Surges on a switch's cable shields must reach an earth screw in the cable bay. Join the two points with 2 milliohms or less.

Measure from the M4 earth screw. It clamps you on a brass insert whose face is at height 0. The second point is an M3 screw 53 mm further on. It clamps you between an insert's face and the board's underside, which is at height 9.4. On the way you pass through a notch 9 mm wide, 17 to 23 mm along, under a plastic panel whose edge is at 0.8. Beyond it, solder points hang from the board until about 30 mm along, so stay low there. The air is damp, from -40 to +70 °C. 20,000 a year.

I choose brass C260 strip, tinned: it forms well, and the tin keeps the contacts sound against brass and solder in damp air. It is pierced and blanked in one stroke, then bent.

The strap is 8 mm wide, to pass the notch with 0.5 mm each side, and 0.5 thick, which leaves 0.3 mm under the panel. Over about 62 mm of length its resistance is 6.2e-8 x 0.062 / 4e-6, or about 1 milliohm.

Its shape is a Z. It stays flat to 45 mm, well past the solder points, and then rises so that its upper face meets the board at 9.4. The bends have 0.8 mm inside radius, over the sheet's thickness, so they don't crack. The holes are 4.3 and 3.2 mm, and the end corners are rounded to 2 mm.

CAD program (CadQuery, mm):

```python
"""Earth strap. A Z from the earth screw, at the origin, up to the board's chassis pad."""

import cadquery as cq

PANEL_Z = 139
DECK_Y = 37
BOARD_T = 1.6
EARTH_HOLE = (-15, 34)
STRAP_T, STRAP_WIDE, STRAP_R, STRAP_RUN, STRAP_ENDS = 0.5, 8, 0.8, 45, (5, 4)
EARTH_Y, EARTH_Z = 48, 120  # the face of the earth screw's boss
UNDER_BOARD = DECK_Y + BOARD_T
BOND_AT = (EARTH_HOLE[0], PANEL_Z + EARTH_HOLE[1])
STRAP_REACH, STRAP_RISE = BOND_AT[1] - EARTH_Z, EARTH_Y - UNDER_BOARD

riser, reach, rise, t = STRAP_RUN, STRAP_REACH, STRAP_RISE, STRAP_T
start, end = -STRAP_ENDS[0], reach + STRAP_ENDS[1]
strap = (
    cq.Workplane("YZ")
    .polyline([(start, 0), (riser + t, 0), (riser + t, rise - t), (end, rise - t), (end, rise), (riser, rise), (riser, t), (start, t)])
    .close()
    .extrude(STRAP_WIDE / 2, both=True)
)
for corner, r in (((riser + t, 0), STRAP_R + t), ((riser, t), STRAP_R), ((riser, rise), STRAP_R + t), ((riser + t, rise - t), STRAP_R)):
    strap = strap.edges("|X").edges(cq.selectors.NearestToPointSelector((0, *corner))).fillet(r)
strap = strap.edges("|Z").edges("<Y or >Y").fillet(2)
for y, d in ((0, 4.3), (reach, 3.2)):
    strap = strap.cut(cq.Workplane("XY").center(0, y).circle(d / 2).extrude(2 * rise))

result = strap
```
